A mobile robot carries a 5.5 kg sealed battery lying on its side: 167 mm along the direction of travel, 181 mm across and 77 mm high. This part lies between the battery and a flat floor plate, and keeps the battery from sliding forward or back under jolts of 3 g. A separate strap goes over the battery from side to side, with feet that come down on this part; an M5 screw through each foot goes into the floor 105.5 mm either side of the middle. Foam strips, 6 mm thick, take up the battery's tolerance and want about 4 mm each. The terminals stand out at the rear, from 51 mm above the battery's base. One a year.

The strap holds the battery down and sideways, so this part needs only a floor and two stops. I cut it from 1.5 mm 5052-H32 and fold up a lip in front and one behind. They stand 175 mm apart inside, which leaves 4 mm for foam at each end of the 167 mm battery.

The lips reach 32 mm from the tray's underside. That gives a foam strip 25 mm wide its full seat, and stays 20 mm below the terminals, so no bare metal comes near them.

A 3 g jolt is 5.5 × 9.81 × 3 = 162 N, about 15 mm up the lip. If only 70 mm of the lip's length works, that is 92 MPa, about half of what the sheet yields at.

The floor is 229 mm long across the robot, 24 mm past the battery on each side, so that the strap's feet and both 5.5 mm screw holes have metal under them.

The part in build123d (millimetres):

```python
"""Battery tray."""

from build123d import *

CLEAR = {3: 3.4, 4: 4.5, 5: 5.5, 6: 6.6}
BATTERY = (167, 181, 77)
BATTERY_SHEET = 1.5
BATTERY_FOOT = 24
BATTERY_BOLT_Y = BATTERY[1] / 2 + BATTERY_FOOT / 2 + 3
BATTERY_PLAY = 4
BATTERY_LIP = 32
BASE = (Align.CENTER, Align.CENTER, Align.MIN)


def bent_section(plane, points, thickness):
    """A sheet's section along a line through the middle of its thickness, bent with an inside radius of one thickness."""
    spots = [Vector(point) for point in points]
    normals = [Vector(start.Y - end.Y, end.X - start.X).normalized() for start, end in zip(spots, spots[1:])]
    mitres = [normals[0], *((a + b) / (1 + a.dot(b)) for a, b in zip(normals, normals[1:])), normals[-1]]
    skin = {side: [spot + mitre * side * thickness / 2 for spot, mitre in zip(spots, mitres)] for side in (1, -1)}
    with BuildSketch(plane) as section:
        Polygon(*skin[-1], *skin[1][::-1], align=None)
        for k, (before, after) in enumerate(zip(normals, normals[1:]), 1):
            inner = 1 if before.cross(after).Z > 0 else -1
            for side, radius in ((inner, thickness), (-inner, 2 * thickness)):
                fillet(section.vertices().sort_by_distance(skin[side][k])[0], radius)
    return section.sketch


BATTERY_HOLES = [(0, -BATTERY_BOLT_Y), (0, BATTERY_BOLT_Y)]

t = BATTERY_SHEET
lip = BATTERY[0] / 2 + t / 2 + BATTERY_PLAY
with BuildPart() as tray:
    extrude(bent_section(Plane.XZ, [(-lip, BATTERY_LIP), (-lip, t / 2), (lip, t / 2), (lip, BATTERY_LIP)], t), amount=BATTERY[1] / 2 + BATTERY_FOOT, both=True)
    with Locations(*BATTERY_HOLES):
        Cylinder(CLEAR[5] / 2, t, align=BASE, mode=Mode.SUBTRACT)

result = tray.part
```
